- Job: cover in the middle of an operator's console on a farm machine. It holds the engine's stop switch and two pull knobs.
- Datum: machine centre line, and the handle's cross bar; (right, forward) in mm. Heights from the steel deck.
- Stop switch, 22 mm thread, at (12, 278). Knobs, 12 mm thread, at (68, 322) and (−126, 262).
- Two posts, 22 mm high with M5 threads, at (−140, 350) and (42, 278).
- A 10 mm lever rod comes through at 68 mm left. Its pivot is 51 mm below the deck, 286 mm forward, and it swings 24° each way.
- Neighbouring covers stand at 166 mm left and 92 mm right. The deck ends 385 mm forward.
- Sun, rain and gloved hands.
- 300 a year.

Three hundred covers a year justify a simple forming mould, not an injection tool. ASA stands up to sunlight, so the panel needs no paint.

The 2.5 mm sheet rests on the 22 mm posts, which makes the panel 24.5 mm high. Its sides lean 6° to leave the mould, and the top edge is rounded by 9 mm so that the sheet doesn't thin at a sharp corner. At 256 mm wide it leaves 1 mm to each neighbour.

All openings are routed from above in one setting: 22.3 mm for the switch, 12.2 mm for the knobs and 5.5 mm for the screws.

At the panel's top the lever is 75.5 mm above its pivot and sweeps 34 mm each way. With the rod's thickness that is 247 to 325 mm forward; the window runs from 242 to 330. That leaves 5 mm at either end. A rear edge at 246 mm would leave only 0.9 mm there, too little: the screw holes let the panel shift by 0.25 mm, and the lever's bracket, welded under the deck, can easily sit 1 mm off. The window's front part is wider to the left.

A low ledge, 7 mm deep, runs along the rear.

CAD program (build123d, mm):

```python
"""Centre panel."""

import math
from build123d import *

SUB = Mode.SUBTRACT
O = Vector(0, 0)
FORMED = 2.5  # wall of the formed covers
CENTRE_HIGH = 24.5
CENTRE_PANEL = [(-165, 212), (91, 212), (91, 385), (-165, 385)]
CENTRE_POSTS = [(-140, 350), (42, 278)]
CENTRE_LEDGE = 7
STOP_KNOB = (12, 278)
CHOKE_KNOB = (68, 322)
LOCK_KNOB = (-126, 262)


def flat(wire):
    face = Face(wire)
    return Sketch([face if face.normal_at().Z > 0 else -face])


def rounded_line(points, radii, close=False):
    """A line through points, each corner rounded by its radius."""
    points, ends, edges = [Vector(p) for p in points], [], []
    for k, (p, r) in enumerate(zip(points, radii)):
        if not r or not close and k in (0, len(points) - 1):
            ends.append((p, None, p))
            continue
        u, v = (points[k - 1] - p).normalized(), (points[(k + 1) % len(points)] - p).normalized()
        half = math.acos(u.dot(v)) / 2
        ends.append((p + u * (r / math.tan(half)), p + (u + v).normalized() * (r / math.sin(half) - r), p + v * (r / math.tan(half))))
    for k, (a, mid, b) in enumerate(ends):
        if mid is not None:
            edges.append(Edge.make_three_point_arc(a, mid, b))
        if (close or k < len(ends) - 1) and (ends[(k + 1) % len(ends)][0] - b).length > 1e-6:
            edges.append(Edge.make_line(b, ends[(k + 1) % len(ends)][0]))
    return Wire(edges)


def outline(*corners, r=0):
    """A polygon; a corner (x, y, radius) has a radius of its own."""
    corners = [(c.X, c.Y) if isinstance(c, Vector) else c for c in corners]
    return flat(rounded_line([c[:2] for c in corners], [c[2] if len(c) > 2 else r for c in corners], close=True))


def panel(x0, x1, y0, y1, r=0):
    return outline((x0, y0), (x1, y0), (x1, y1), (x0, y1), r=r)


def disc(d, at=O):
    return flat(Wire.make_circle(d / 2)).moved(Pos(at))


def united(*sketches):
    with BuildSketch() as result:
        add(list(sketches))
    return result.sketch


def dome(sketch, high, draft, edge):
    """One skin of a formed cover: drafted, with a rounded top edge."""
    with BuildPart() as skin:
        extrude(sketch, high, taper=draft)
        fillet(skin.faces().sort_by(Axis.Z)[-1].edges(), edge)
    return skin.part


def holes(d, *places):
    return [disc(d, Vector(p)) for p in places]


def cover_outline(corners, r, t):
    """A convex outline, drawn in by t."""
    points = [Vector(p) for p in corners]
    ways = [(b - a).normalized() for a, b in zip(points, points[1:] + points[:1])]
    return outline(*[p + (u + v).rotate(Axis.Z, 90) * (t / (1 + u.dot(v))) for p, u, v in zip(points, ways[-1:] + ways, ways)], r=r - t)


def centre_panel_cuts():
    window = outline((-95, 242), (-56, 242), (-56, 330), (-110, 330), (-110, 300), (-95, 296), r=6)
    return united(window, *holes(22.3, STOP_KNOB), *holes(12.2, CHOKE_KNOB, LOCK_KNOB), *holes(5.5, *CENTRE_POSTS))


def centre_panel_skin(t):
    (left, rear), (right, _) = CENTRE_PANEL[:2]
    with BuildPart() as skin:
        add(dome(cover_outline(CENTRE_PANEL, 14, t), CENTRE_HIGH - t, 6, 9 - t))
        add(dome(panel(left + 6 + t, right - 6 - t, rear - CENTRE_LEDGE + t, rear + 30, 10 - t), 13 - t, 6, 4 - t))
    return skin.part


skin = centre_panel_skin
t = FORMED
cuts = centre_panel_cuts()

with BuildPart() as cover:
    add(skin(0))
    add(skin(t), mode=SUB)
    extrude(cuts, 200, mode=SUB)
    split(bisect_by=Plane.XY.offset(0.3))  # it stands on its posts, clear of the plate

result = cover.part
```
